One link per phase carries the motor current, 9 A at most, from a contactor to the overload relay below it, and on to the motor's wire. Sizes in mm from the relay's terminal screw, measured towards the contactor.

- Motor terminal, at 0: an M4 screw with a 9 square clamp plate holds a 14 AWG wire. The link must supply the thread. The bay is 15 wide, and its barriers are placed for metal that ends at −5. Beneath is a groove 6.8 wide and 2.5 deep.
- Relay housing: starts at 5 and closes over the link with slots 8.5 wide and 2 high.
- Current transformer: from 19 to 35, with a round 9 window centred 1 above the link's underside.
- Contactor terminal, at 71: an M4 screw clamps the link onto a flat contact, level with the relay's seat.

The link is pushed in from the motor end after the transformers are fitted. Three per starter make 12,000 a year.

Both terminals lie at one level, so the link can be a flat, straight strip with no bends. It is pierced, tapped and blanked from 2 mm brass in a progressive die, which suits 12,000 a year, then tinned against tarnish at the joints. Brass holds a thread better than soft copper.

The transformer's window sets the width. A section of 8 × 2 mm measures 8.25 mm across its corners and passes a 9 mm hole. At the motor's wire the link widens to 12 mm, to seat the clamp plate. The shoulder ends 4.5 mm from the screw, just outside the relay's housing.

Two millimetres is short for an M4 thread. A collar drawn from the hole's own metal adds 0.5 mm, and the groove below lets it slide in.

The far end has a plain 4.3 mm hole. It is the weakest section: 9 A / ((8 − 4.3) × 2 mm²) = 1.2 A/mm², so heating in the strip is slight.

The part in FreeCAD (millimetres):

```python
"""Load link."""

import FreeCAD as App
import Part
from FreeCAD import Vector

RELAY_DROP = 83
STRAP_T = 2
STRAP_W = 12
TERMINAL_Y = 42
COLLAR_H = {3: 0.4, 4: 0.5}  # under each terminal's thread, by its size: as high as the hole's metal gives
LOAD_Y, LINK_W, LINK_END = -30, 8, 5
LINK_SPAN = RELAY_DROP - TERMINAL_Y - LOAD_Y


def post(d, z0, z1, at=(0, 0)):
    return Part.makeCylinder(d / 2, z1 - z0, Vector(at[0], at[1], z0))


def tapped_collar(solid, m, thickness, at):
    collar = post(m + thickness, -COLLAR_H[m], 0, at)
    thread = post(m, -COLLAR_H[m], thickness, at)
    return solid.fuse(collar).removeSplitter().cut(thread)


LINK_HALF = [(STRAP_W / 2, -LINK_END), (STRAP_W / 2, 2.5), (LINK_W / 2, 4.5), (LINK_W / 2, LINK_SPAN + LINK_END)]
LINK_OUTLINE, LINK_R = LINK_HALF + [(-x, y) for x, y in reversed(LINK_HALF)], 1.5

points = [Vector(x, y, 0) for x, y in LINK_OUTLINE]
part = Part.Face(Part.makePolygon(points + points[:1])).extrude(Vector(0, 0, STRAP_T))
corners = [e for e in part.Edges if abs(e.CenterOfMass.z - STRAP_T / 2) < 0.01]
part = part.makeFillet(LINK_R, corners)
part = tapped_collar(part, 4, STRAP_T, (0, 0))
part = part.cut(post(4.3, 0, STRAP_T, (0, LINK_SPAN)))

result = part
Part.show(result)
```
